- Crosses a chair back low down and carries the foot of a lyre-shaped panel.
- Datum: centre line of the back at seat level; heights run up the face, depths behind it.
- Posts: inner faces 145 mm to each side, hollow in front to 900 mm radius. Each has a mortise 21 mm high, 17 mm thick and 21 mm deep, centred 117.5 mm up and 3.5 mm behind the datum.
- Panel: its foot, 56 mm wide, rests 190 mm up. Its tenon points down, 44 × 10 × 22 mm, centred 14 mm behind the datum.
- A sitter leaning on the panel with 450 N twists each end of this part by an estimated 14 Nm.
- The front is in full view. The frame's ornament is 5.5 mm beads in a rebate 3 mm deep, and carved leaves.
- Yearly need: 120.

The panel's foot stands 68.5 mm above the middle of the end tenons, so the rail steps up from its ends to a pedestal in the middle. It is one walnut board with the grain running across the chair.

Twist sets the thickness and the height of the ends. At 26 mm, the rail has room for tenons 17 mm thick. Made 21 mm high to suit the mortises in the brief, they would be too weak: their round-ended section has a torsion modulus of about 1,160 mm³, which at walnut's shear strength of 9.4 MPa gives a limit of about 11 Nm against 14. So the ends are 31 mm high, and the tenons 29 mm, centred 121.5 mm up. The modulus is then about 1,860 mm³ and the limit about 17 Nm, still a thin margin that calls for a test. The posts' designer is asked to make the mortises 29 mm high and centre them 121.5 mm up, with thickness and depth unchanged; the rail doesn't fit the posts without this.

The pedestal narrows from 162 mm to 66 mm at the top. Its mortise for the panel keeps about 6.5 mm of wood in front and 7 mm behind.

The joints are cut while the blank is square; both faces are then routed. The pedestal's ground lies 2.5 mm back, and the leaves rise by the same amount, open to the front, so a small ball cutter carves them without undercuts. Thirty-five beads follow the lower edge.

The part in FreeCAD (millimetres):

```python
"""Back rail."""

import FreeCAD as App
import Part
from FreeCAD import Vector
from math import acos, atan2, cos, degrees, hypot, radians, sin, sqrt, tan

PLAY, END_PLAY = 0.1, 0.2  # glue lines
RAIL_TENON, FOOT_TENON = (29, 17, 21), (44, 10, 22)  # of the back rail, and of the lyre in its pedestal
HOLLOW = 900
RAIL_THICK = 26
POST_X = (145, 181)
PEARL, PEARL_INSET, REBATE, REBATE_DEPTH = 5.5, 3, 8, 3
RAIL_COUNT = 35
LINE, LINE_DEPTH, LINE_INSET = 1.5, 1, 3.5  # the line scratched along the plain edges
RELIEF = 2.5  # height of the carved leaves, which are given by root, tip and width
RAIL_UNDER = [-39, (58, 126), (97, 109), (POST_X[0], 106)]
PEDESTAL_X, PEDESTAL_Y = 81, (147, 190)
RAIL_OVER = [-30, (PEDESTAL_X, PEDESTAL_Y[0]), (110, 138), (POST_X[0], 137)]
PEDESTAL = [180, (PEDESTAL_X, 150), (41, 181), (33, PEDESTAL_Y[1])]
PEDESTAL_LEAVES = [
    ((2, 188), (9, 160), 7), ((19, 188), (12, 160), 7), ((22, 188), (31, 160), 7), ((36, 186), (34, 160), 6),
    ((0, 174), (0, 148.5), 9), ((10.5, 165), (11, 148.5), 8), ((21, 174), (22, 148.5), 9),
    ((32.5, 165), (35, 148.5), 8), ((39, 168), (54, 149), 8)]
LYRE_FACE, LYRE_THICK = -3, 22
RAIL_JOINT = App.Placement(Vector(POST_X[0], 121.5, -3.5), App.Rotation(Vector(1, 1, 1), 120))
FOOT_JOINT = App.Placement(
    Vector(0, PEDESTAL_Y[1], LYRE_FACE - LYRE_THICK / 2), App.Rotation(Vector(1, 0, 0), 90))


def straight(start, end):
    return Part.LineSegment(Vector(*start), Vector(*end)).toShape()


def arcs(path):
    return [
        Part.Arc(Vector(*start), Vector(*middle), Vector(*end)).toShape()
        for start, middle, end in zip(path[::2], path[1::2], path[2::2])]


def tenon(joint, size, play=PLAY, extra=0):
    """A round-ended tenon on its shoulder."""
    width, thick, length = size
    x, r = (width - thick) / 2, (thick - play) / 2
    outline = Part.Wire([
        straight((-x, -r), (x, -r)),
        *arcs([(x, -r), (x + r, 0), (x, r)]),
        straight((x, r), (-x, r)),
        *arcs([(-x, r), (-x - r, 0), (-x, -r)])])
    solid = Part.Face(outline).extrude(Vector(0, 0, length + extra))
    solid.Placement = joint
    return solid


def mortise(joint, size):
    return tenon(joint, size, play=0, extra=END_PLAY)


def headings(run):
    """The direction at each point of a run of tangent arcs, which is given by its first heading and its points."""
    heading, *points = run
    ways = [radians(heading)]
    for (x0, y0), (x1, y1) in zip(points, points[1:]):
        ways.append(2 * atan2(y1 - y0, x1 - x0) - ways[-1])
    return ways


def curve(run):
    """The points of a run, with the middle of each arc between them."""
    points = run[1:]
    path = [points[0]]
    for way, (x0, y0), (x1, y1) in zip(headings(run), points, points[1:]):
        dx, dy = x1 - x0, y1 - y0
        bulge = tan((atan2(dy, dx) - way) / 2) / 2
        path += [((x0 + x1) / 2 + bulge * dy, (y0 + y1) / 2 - bulge * dx), (x1, y1)]
    return path


def reflected(path):
    """The same path at the other side, run backwards."""
    return [(-x, y) for x, y in reversed(path)]


def stepped(run):
    """A run at each side, and a level line between them."""
    right = curve(run)
    left = reflected(right)
    return Part.Wire(arcs(left) + [straight(left[-1], right[0])] + arcs(right))


def beside(run, left):
    """The run that goes this far to the left of another, from the end of its own level line."""
    ways = headings(run)
    points = [(x - left * sin(way), y + left * cos(way)) for way, (x, y) in zip(ways, run[1:])]
    corner_x, corner_y = run[1]
    level = corner_y + left
    if left > 0:  # round the corner
        return [0, (corner_x, level), *points]
    # inside the corner the first arc is cut short by the level line
    (x0, y0), (x1, y1) = points[:2]
    radius = hypot(x1 - x0, y1 - y0) / 2 / sin(atan2(y1 - y0, x1 - x0) - ways[0])
    way = -acos(cos(ways[0]) + (y0 - level) / radius)
    return [degrees(way), (x0 + radius * (sin(way) - sin(ways[0])), level), *points[1:]]


def sag(x):
    """Height of the hollow face of the back."""
    return HOLLOW - sqrt(HOLLOW**2 - x**2)


def hollow(depth):
    """All that lies in front of the back's face, or less than this depth behind it."""
    return Part.makeCylinder(HOLLOW + depth, 1000, Vector(0, 0, HOLLOW), Vector(0, 1, 0))


def slab(outline):
    face = Part.Face(outline.Wires)
    return face.translated(Vector(0, 0, -50)).extrude(Vector(0, 0, 100))


def moulded(outline, behind, pearled_edge, line):
    """A member of the back: hollow in front, with a rebate for the pearls and a scratched line."""
    part = slab(outline).common(behind).cut(hollow(0))
    for path, half_width, depth in ((pearled_edge, REBATE, REBATE_DEPTH), (line, LINE / 2, LINE_DEPTH)):
        band = slab(path.makeOffset2D(half_width))
        part = part.cut(band.common(hollow(depth)))
    return part


def pearl_row(run, count):
    """Evenly spaced places along an edge that has the wood on its left."""
    row = stepped(beside(run, PEARL_INSET))
    step = row.Length / count
    places = []
    ahead = step / 2  # from the start of the edge to the next pearl
    for edge in row.OrderedEdges:
        while ahead < edge.Length:
            places.append(edge.valueAt(edge.getParameterByLength(ahead)))
            ahead += step
        ahead -= edge.Length
    return places


def pearls(places):
    row = []
    for p in places:
        pearl = Part.makeSphere(PEARL / 2)
        pearl.Placement = App.Placement(
            Vector(p.x, p.y, sag(p.x) - REBATE_DEPTH), App.Rotation(Vector(0, 0, 1), 90))
        row.append(pearl)
    return row


def leaf(root, tip, width):
    """A pointed leaf with a midrib, lying on z = 0: what two spheres have in common"""
    dx, dy = tip[0] - root[0], tip[1] - root[1]
    half = hypot(dx, dy) / 2
    aside, down = half**2 / width - width / 4, (half**2 - RELIEF**2) / (2 * RELIEF)
    ball = Part.makeSphere(sqrt(aside**2 + down**2 + half**2)).rotated(Vector(), Vector(0, 1, 0), 90)
    above = Part.makeBox(3 * half, 3 * half, 2 * RELIEF, Vector(-1.5 * half, -1.5 * half, -0.2))
    return (
        ball.translated(Vector(0, aside, -down))
        .common(ball.translated(Vector(0, -aside, -down)))
        .common(above)
        .rotated(Vector(), Vector(0, 0, 1), degrees(atan2(dy, dx)))
        .translated(Vector((root[0] + tip[0]) / 2, (root[1] + tip[1]) / 2, 0))
    )


def leaves(right_half):
    group = []
    for root, tip, width in right_half:
        group.append(leaf(root, tip, width))
        if tip[0]:
            group.append(leaf((-root[0], root[1]), (-tip[0], tip[1]), width))
    return group


def rail_outline():
    under, over, pedestal = curve(RAIL_UNDER), curve(RAIL_OVER)[::-1], curve(PEDESTAL)
    paths = [reflected(under), under, over, pedestal, reflected(pedestal), reflected(over)]
    edges = []
    for path, following in zip(paths, paths[1:] + paths[:1]):
        edges += arcs(path) + [straight(path[-1], following[0])]
    return Part.Wire(edges)


part = moulded(
    rail_outline(), hollow(RAIL_THICK), stepped(RAIL_UNDER), stepped(beside(RAIL_OVER, -LINE_INSET)))

# the ground of the leaves
part = part.cut(
    Part.makeBox(2 * POST_X[0], PEDESTAL_Y[1], RAIL_THICK, Vector(-POST_X[0], PEDESTAL_Y[0], -RELIEF)))
part = part.fuse([one.translated(Vector(0, 0, -RELIEF)) for one in leaves(PEDESTAL_LEAVES)])

rail_tenon = tenon(RAIL_JOINT, RAIL_TENON)
part = part.fuse([rail_tenon, rail_tenon.rotated(Vector(0, RAIL_JOINT.Base.y, 0), Vector(0, 0, 1), 180)])
part = part.cut(mortise(FOOT_JOINT, FOOT_TENON))
part = part.fuse(pearls(pearl_row(RAIL_UNDER, RAIL_COUNT)))

result = part.removeSplitter()
Part.show(result)
```
